In the base of a spraying robot, a pair of these lugs holds the foot of the cylinder that swings the arm. Taking the cylinder's upright 16 mm pin as datum, the two near outside faces of a 50.8 mm square steel tube post, whose corners are rounded to 9.5 mm, lie 30.8 mm to the left and 28.8 mm behind, and the two lugs stand 20.4 mm apart, above and below a 16 mm wide spherical bearing with a 2 mm washer on each side. The cylinder pushes with 5.6 kN and pulls with 4 kN, shared by the pair, and swings a little about the pin; the yearly need is 48.

Each lug carries half the push, 2.8 kN. In 12.7 mm plate the 16 mm hole then sees 2,800 / (16 × 12.7) = 14 MPa of bearing pressure, which is modest for mild steel under a reversing load.

The plate wraps round the post's inner corner and reaches 32 mm along each of its two faces. The first 9.5 mm of that is the tube's rounding, where the plate's sharp corner stands up to 3.9 mm off, so 22.5 mm lies flat on each face, and the welds run there. The load runs nearly along the post's diagonal, so both faces share it and the post is hardly twisted. Round the pin the outline is a 20 mm radius, which leaves 12 mm of metal beside the hole. Straight flanks run from there to the two wings.

The outline is flat, so a laser cuts it in one pass and the same piece serves above and below. Welding would pull two finished holes out of line. The pin's hole is therefore reamed through both lugs after they are on the post.

The model, in build123d:

```python
"""Anchor lug. It fits round the inner corner of the rear left post; the origin is the waist cylinder's pin."""

import math
from build123d import *

BASE_W, BASE_L = 630, 730
POST = 50.8
RAIL_T = 9.525
PANEL_T = 1.9
PANEL_SET = PANEL_T + RAIL_T
ANCHOR_XY, LUG_T = (-222, -274), 12.7
PIN_D = 16
EYE_R = 20
UP = (0, 0, 1)
RIGHT = (1, 0, 0)
BELOW = (Align.CENTER, Align.CENTER, Align.MAX)


def facing(at, way, across=None):
    """A place whose z points out of the work along way."""
    return Location(Plane(origin=at, z_dir=way, x_dir=across or (UP if abs(way[0]) > 0.9 else RIGHT)))


def spots(way, level, points):
    """Places on the face at level that looks along way; points are the two other coordinates."""
    axis = [abs(v) for v in way].index(1)
    return [facing((*p[:axis], level, *p[axis:]), way) for p in points]


def polar(radius, angle):
    return radius * math.cos(math.radians(angle)), radius * math.sin(math.radians(angle))


def drill(places, d, depth, point=False):
    with Locations(*places):
        Cylinder(d / 2, depth, align=BELOW, mode=Mode.SUBTRACT)
    if point:
        with Locations(*[place * Pos(0, 0, -depth) for place in places]):
            Cone(0, d / 2, 0.3 * d, align=BELOW, mode=Mode.SUBTRACT)


def ream(places, d, depth, point=False):
    """A hole that fits; a blind one is drilled a little deeper."""
    drill(places, d, depth)
    if point:
        drill(places, round(d - 0.2, 1), depth + 0.5, point=True)


x, y = (PANEL_SET + POST - span / 2 - at for span, at in zip((BASE_W, BASE_L), ANCHOR_XY))
grip, wing = 32, 20
with BuildPart() as lug:
    with BuildSketch():
        Polygon((x, y), (x, y - grip), (x + wing, y - grip), polar(EYE_R, -25), polar(EYE_R, 115), (x - grip, y + wing), (x - grip, y), align=None)
        Circle(EYE_R)
    extrude(amount=LUG_T)
    ream(spots(UP, LUG_T, [(0, 0)]), PIN_D, LUG_T)

result = lug.part
```
